Please design the hub that carries an encoder's glass disc on a motor shaft. Its stations run along the shaft from the motor's mounting face.

The shaft's end is 7.98 mm across, from a shoulder at 95.5 to its tip at 103, with a flat 3.5 from the axis for an M3 set screw at 98.8. The screw is 4 mm long and must not stand out. The disc is 32 across, 1 thick, with a 12 mm bore. It lies against the hub at 102 ± 0.05, which sets the optical gap without any adjustment. It is nudged until its tracks run true within 0.002 on the turning shaft, and then cemented. Light passes through it from a radius of 11 outward, and nothing may stand behind its rear face at 103. Speed reaches 4,500 rpm. We build 100,000 a year.

The face that carries the disc decides the optical gap, and it has to run square to the bore. So the hub is turned, with seat and bore cut in one chucking. Aluminium 6061-T6 cuts quickly and adds little inertia.

The hub butts on the shaft's shoulder at 95.5, and its seat lies 6.5 mm further, at 102. The seat is a flange 20 mm across and 1 mm thick: a cement face 4 mm wide that stays 1 mm inside the light.

A pilot of 11.6 mm stands in the disc's 12 mm bore. It catches the disc, and leaves 0.2 mm all round for centring. It ends flush with the disc's rear face.

The body is 15 mm across, so the wall gives the M3 thread 3.5 mm. With its point on the shaft's flat, the 4 mm screw ends about flush with the outside. The 8 mm bore is a close slide on the shaft, chamfered where it starts.

The part in build123d (millimetres):

```python
"""Disc hub."""

from build123d import *

LEAD_IN = 0.4
HUB_Z, HUB_D, HUB_BORE, HUB_FLANGE_D, HUB_FLANGE_T = 95.5, 15, 8, 20, 1  # it stops on a shoulder, which gives the optical gap
SET_SCREW_Z = 98.8
DISC_Z = 102
DISC_BORE = 12
DISC_T = 1
DISC_FLOAT = 0.2
SHAFT_END_Z = DISC_Z + DISC_T
UP = (Align.CENTER, Align.CENTER, Align.MIN)


def on_top(x, y, z):
    """A plane that looks up, its x along the shaft."""
    return Plane((x, y, z), x_dir=(0, 0, 1), z_dir=(0, 1, 0))


def turned(points):
    """A solid of revolution about Z through (radius, z) or (radius, z, corner radius)."""
    with BuildPart() as part:
        with BuildSketch(Plane.XZ) as section:
            with BuildLine():
                Polyline(*[p[:2] for p in points], close=True)
            make_face()
            for r, z, blend in (p for p in points if len(p) == 3):
                fillet(section.vertices().sort_by_distance((r, z, 0))[0], blend)
        revolve(axis=Axis.Z)
    return part.part


DISC_PILOT_R = DISC_BORE / 2 - DISC_FLOAT  # leaves room to centre the tracks on the running shaft
HUB_PROFILE = [  # from the disc's end
    (DISC_PILOT_R - 0.3, SHAFT_END_Z), (DISC_PILOT_R, SHAFT_END_Z - 0.3), (DISC_PILOT_R, DISC_Z),
    (HUB_FLANGE_D / 2, DISC_Z), (HUB_FLANGE_D / 2, DISC_Z - HUB_FLANGE_T), (HUB_D / 2, DISC_Z - HUB_FLANGE_T), (HUB_D / 2, HUB_Z)]

with BuildPart() as part:
    r = HUB_BORE / 2
    add(turned([(r, SHAFT_END_Z), *HUB_PROFILE, (r + LEAD_IN, HUB_Z), (r, HUB_Z + LEAD_IN)]))
    with Locations(on_top(0, 0, SET_SCREW_Z)):
        Cylinder(3 / 2, HUB_D, align=UP, mode=Mode.SUBTRACT)

result = part.part
```
